Background: the bolts and cables of a robot's elbow joint are reached through the outer end of its cast upper arm. A removable cap closes that end and completes the arm's shape.

Datum: the elbow axis and the machined floor round the opening, outward positive; arm upright, x forward, z up.

Requirements:
- Floor cut to a radius of 66.5 mm. Three M4 threads at x, z = (43, -40), (-23, -54) and (-8, 43).
- Continue the arm's bevelled end: radius 61 mm at 7 mm below the floor, 46 at 13 above, 30 at 17 above. Toward the shoulder the arm's outer face rises to 19 mm at the edge of the cut.
- Clear a cable anchor that stands 5 mm above the floor, 48 to 63 mm from the axis toward the shoulder.
- No working load; IP40; visible.
- 800 a year.

The cap has to carry on a faceted, blended casting, so its skin takes the same surfaces as the arm, cut out by a 66 mm radius. That leaves a 0.5 mm gap to the casting at the floor, which the draft opens to 0.9 mm at the outer face toward the shoulder. Such a shape is cheap only when moulded, and ABS is tough enough for a part that carries nothing.

The wall is about 2.5 mm, which leaves ample height over the cable anchor. The cut edge has 1.2° of draft and the outsides of the screw bosses 2°. Each screw head rests on a 2 mm floor at the bottom of a well, so the clamping force goes straight into the casting.

Inside corners are rounded by 0.7 mm. The boss at (-23, -54) is the exception: it stands so tight under the sloping skin that its corner stays sharp.

The part in build123d (millimetres):

```python
"""Upper arm cover.

The origin is on the elbow axis, at the floor. X points forward, Y down toward the shoulder (the brief's -z), Z outward.
"""

import math
from collections import defaultdict, namedtuple
from functools import cache
from build123d import *

J2_X, J2_Z = 75, 335
ARM_L = 365
J4_Z = 90
DRAFT = 1.2
COVER_WALL = 2.5
BOSS_DRAFT = 3
SLIM_COVE, SLIM_DRAFT = 0.7, 2  # where a boss stands against the rim, and more would sink the skin
CLEAR = {2: 2.4, 2.5: 2.9, 3: 3.4, 4: 4.5, 5: 5.5, 6: 6.6, 8: 9}
PAN_HEAD = {3: (5.6, 2.4), 4: (8, 3.1)}  # ISO 7045: head, height
Reducer = namedtuple("Reducer", "size d flange body_d body length out_d pcd screws screw out_pcd out_screws out_screw pilot spline cup hub_d hub bore pin race roller")
SIZE_32 = Reducer(32, 112, 51, 112, 51, 54, 72, 101, 8, 5, 55, 8, 8, 86, 14, 38, 26, 22, 14, 5, 72, 5)
SIZE_25 = Reducer(25, 86, 42, 86, 42, 45, 56, 77, 8, 4, 42, 8, 6, 66, 10, 32, 26, 22, 14, 5, 56, 4)
DRUM_R = 72.5
DRUM_END_R = 70.5
DRUM_END = -100
SLOPE = 47  # of the seat of the shoulder's back cover, in degrees
HATCH_SINK = 5
BACK_SCREWS = [(s, y) for s in (-138, -22) for y in (-38, 38)]
LID_RIM = 5.5
LID_SINK = 4
ARM_LEVELS = [(98, 98, 75, 60, 78, -43), (108, 108, 85, 69.5, 88, -52), (145, 136, 80, 61, 83, -41), (168, 156, 59, 46, 70, -24), (172, 160, 43, 30, 50, -8)]
ARM_BLENDS = [8, 10, 8, 6, 25]
DISH_X, DISH_Y, DISH_R = 3, 170.7, 32  # shallow dish in the lower cover, which runs out toward the elbow
Hub = namedtuple("Hub", "z r ring_r seat cover_r reducer neck root well screws window mouth")  # neck and root: cast radii
LOWER_HUB = Hub(0, 83, 78, 153, 84, SIZE_32, 41, 42.5, 71, [(52, 56), (-22, 73), (-9, -64)], (49, 70), 78)
UPPER_HUB = Hub(ARM_L, 66.5, 62.5, 143, 66, SIZE_25, 31.3, 32.1, 53, [(43, -40), (-23, -54), (-8, 43)], (36, 52), -78)
BEAM_Y = (-65, 57)
BEAM_H = 105
PARTING_Y = sum(BEAM_Y) / 2
BACK_X = 112
BACK_R = 170
ELBOW_END_R = 64
ELBOW_END = -86
HATCH_TURN = 28
HATCH_CROWN = 11
HATCH_SCREWS = [(s, y) for s in (-20, 20) for y in (-36, 36)]
FORK_Y = (-50, 42)
SIDE_SCREWS = [(41, 0), (-58, 44), (-58, -44), (-180, 45), (-180, -45)]
X = Vector(1, 0, 0)
Y = Vector(0, 1, 0)


def sin(angle):
    return math.sin(math.radians(angle))


def cos(angle):
    return math.cos(math.radians(angle))


def tan(angle):
    return math.tan(math.radians(angle))


def polar(r, angle):
    return r * cos(angle), r * sin(angle)


def across(y, side=1, x=0, z=0):
    return Plane((x, y, z), X, Y * side)


def side_view(y):
    """Sketch plane at y whose coordinates are x and z."""
    return across(y, -1)


def on(plane, spots=((0, 0),)):
    return [plane.from_local_coords(tuple(spot)) for spot in spots]


def outline(corners, plane=Plane.XY):
    """A face through corners (u, v) or (u, v, radius)."""
    with BuildSketch() as sketch:
        with BuildLine():
            Polyline(*[corner[:2] for corner in corners], close=True)
        make_face()
        for u, v, radius in (corner for corner in corners if len(corner) == 3):
            fillet(sketch.vertices().sort_by_distance((u, v, 0))[0], radius)
    return plane * sketch.face()


def oblong(u0, u1, v0, v1, radius=0, plane=Plane.XY):
    return outline([(u, v, radius) if radius else (u, v) for u, v in ((u0, v0), (u1, v0), (u1, v1), (u0, v1))], plane)


def turned(profile, plane=Plane.XY):
    """A profile of (radius, height) or (radius, height, fillet) revolved about the plane's normal."""
    with BuildPart() as body:
        revolve(outline(profile, Plane.XZ), Axis.Z)
    return plane * body.solid()


def rod(d, z0, z1, plane=Plane.XY, draft=0):
    """A round bar along the plane's normal; with draft it narrows from z0 to z1."""
    return turned([(0, z0), (d / 2, z0), (d / 2 - abs(z1 - z0) * tan(draft), z1), (0, z1)], plane)


def rim_of(body, face):
    """The edges of a lofted body that lie on one of its sections."""
    return [edge for edge in body.edges() if face.outer_wire().distance_to(edge @ 0.5) < 0.01]


J2_AXIS = across(0, 1, J2_X, J2_Z)
BACK_OUT = Vector(-sin(SLOPE), 0, cos(SLOPE))
BACK_SEAT = Plane(J2_AXIS.origin + BACK_OUT * (DRUM_R - HATCH_SINK), (cos(SLOPE), 0, sin(SLOPE)), BACK_OUT)


def lid_screws(end_r):
    return [polar(end_r - LID_RIM - 4, turn) for turn in (90, 210, 330)]


def arm_section(y_low, y_high, r_low, r_high, front, back):
    """One outline of the arm: round about both hubs, bowed forward between them."""
    def point(x, z):
        return Vector(x, y_low + (y_high - y_low) * z / ARM_L, z)

    lower = Edge.make_three_point_arc(*[point(*polar(r_low, turn)) for turn in (165, 260, 355)])
    upper = Edge.make_three_point_arc(*[point(r_high * cos(turn), ARM_L + r_high * sin(turn)) for turn in (10, 100, 191)])
    edges = [Edge.make_spline([a @ 1, middle, b @ 0], [a % 1, b % 0]) for a, middle, b in ((lower, point(front, 160), upper), (upper, point(back, 215), lower))]
    return Face(Wire([lower, edges[0], upper, edges[1]]))


@cache
def arm_body(wall=0):
    """The faceted beam of the upper arm, or with a wall the room inside it."""
    shifts = [(1, 0.4), (0.4, 1), (-0.5, 0.95), (-0.95, 0.5), (-1, 0.1)]  # how each outline moves in y and inward
    sections = [arm_section(y0 + dy * wall, y1 + dy * wall, r0 - dr * wall, r1 - dr * wall, front - dr * wall, back + dr * wall)
                for (y0, y1, r0, r1, front, back), (dy, dr) in zip(ARM_LEVELS, shifts)]
    with BuildPart() as body:
        loft(sections, ruled=True)
        if not wall:
            for section, radius in zip(sections, ARM_BLENDS):
                fillet(rim_of(body, section), radius)
    return body.part


BACK_Z = J4_Z + BEAM_H / 2 - BACK_R


def back_plane(turn, sink):
    """A seat sunk into the elbow's curved back, its x pointing uphill."""
    out = Vector(-sin(turn), 0, cos(turn))
    return Plane(Vector(BACK_X, PARTING_Y, BACK_Z) + out * (BACK_R - sink), (cos(turn), 0, sin(turn)), out)


HATCH_SEAT = back_plane(HATCH_TURN, HATCH_CROWN)
Cover = namedtuple("Cover", "seat screws thread floor")  # floor: plastic under the screw heads
COVERS = {
    "Shoulder drum cover": Cover(seat := across(DRUM_END + LID_SINK, -1, J2_X, J2_Z), on(seat, lid_screws(DRUM_END_R)), 4, 2),
    "Shoulder back cover": Cover(BACK_SEAT, on(BACK_SEAT, BACK_SCREWS), 4, 2),
    "Lower arm cover": Cover(across(LOWER_HUB.seat), on(side_view(LOWER_HUB.seat), LOWER_HUB.screws), 4, 2),
    "Upper arm cover": Cover(across(UPPER_HUB.seat, 1, 0, ARM_L), on(across(UPPER_HUB.seat, -1, 0, ARM_L), UPPER_HUB.screws), 4, 2),
    "Elbow drum cover": Cover(seat := across(ELBOW_END + LID_SINK, -1), on(seat, lid_screws(ELBOW_END_R)), 4, 2),
    "Elbow cover": Cover(HATCH_SEAT, on(HATCH_SEAT, HATCH_SCREWS), 4, 2),
    "Right fork cover": Cover(across(FORK_Y[0], -1), on(side_view(FORK_Y[0]), SIDE_SCREWS), 3, 2),
    "Left fork cover": Cover(across(FORK_Y[1]), on(side_view(FORK_Y[1]), SIDE_SCREWS), 3, 2),
}


def creases(room):
    """The sharp edges of a cover's room above its seat."""
    normals = defaultdict(list)
    for face in room.faces():
        for edge in face.edges():
            normals[edge].append(face.normal_at(edge @ 0.5))
    return [edge for edge, ways in normals.items() if ways[0].get_angle(ways[-1]) > 25 and max((edge @ t).Z for t in (0, 0.5, 1)) > 0]


def shell(name, outside, inside, cove=0, ribs=(), draft=BOSS_DRAFT, tight=None):
    """A cover, standing on its seat: its skin less its room, with a boss, a well and a hole at each screw.
    A deep room's corners are rounded by cove, except at the boss of a screw that stands tight under the sloping skin."""
    seat, screws, thread, floor = COVERS[name]
    well = PAN_HEAD[thread][0] + 1
    spots = [Plane(seat.to_local_coords(spot)) for spot in screws]
    bosses = [rod(well + 3.4, -2, 30, spot, -draft) for spot in spots]
    with BuildPart() as hollow:
        add(seat.location.inverse() * inside)
        add([boss for k, boss in enumerate(bosses) if k != tight], mode=Mode.SUBTRACT)
    *nooks, main = hollow.solids().sort_by(SortBy.VOLUME)  # nooks lie behind bosses that stand in a corner
    with BuildPart() as room:
        add(main)
        if cove:
            fillet(creases(room), cove)
        if tight is not None:
            add(bosses[tight], mode=Mode.SUBTRACT)
    with BuildPart() as cover:
        add(seat.location.inverse() * outside)
        add([room.part, *nooks], mode=Mode.SUBTRACT)
        for rib in ribs:
            add(rib)
        add([rod(well, floor, 30, spot, -BOSS_DRAFT) for spot in spots], mode=Mode.SUBTRACT)
        add([rod(CLEAR[thread], -1, floor + 1, spot) for spot in spots], mode=Mode.SUBTRACT)
    return cover.part


def arm_cover(name, hub, **corners):
    def patch(wall):
        with BuildPart() as cap:
            add(arm_body(wall))
            add(rod(2 * (hub.cover_r - wall), -wall, 25, COVERS[name].seat, DRAFT), mode=Mode.INTERSECT)
            if hub == LOWER_HUB:
                loft([oblong(DISH_X - r, DISH_X + r, -r, 3 * r, r - 1, side_view(DISH_Y - wall + rise)) for r, rise in ((DISH_R + wall / 6, 0), (DISH_R + 15 + wall / 6, 5))], ruled=True, mode=Mode.SUBTRACT)
        return cap.part

    return shell(name, patch(0), patch(COVER_WALL), **corners)


result = arm_cover('Upper arm cover', UPPER_HUB, cove=SLIM_COVE, draft=SLIM_DRAFT, tight=1)
```
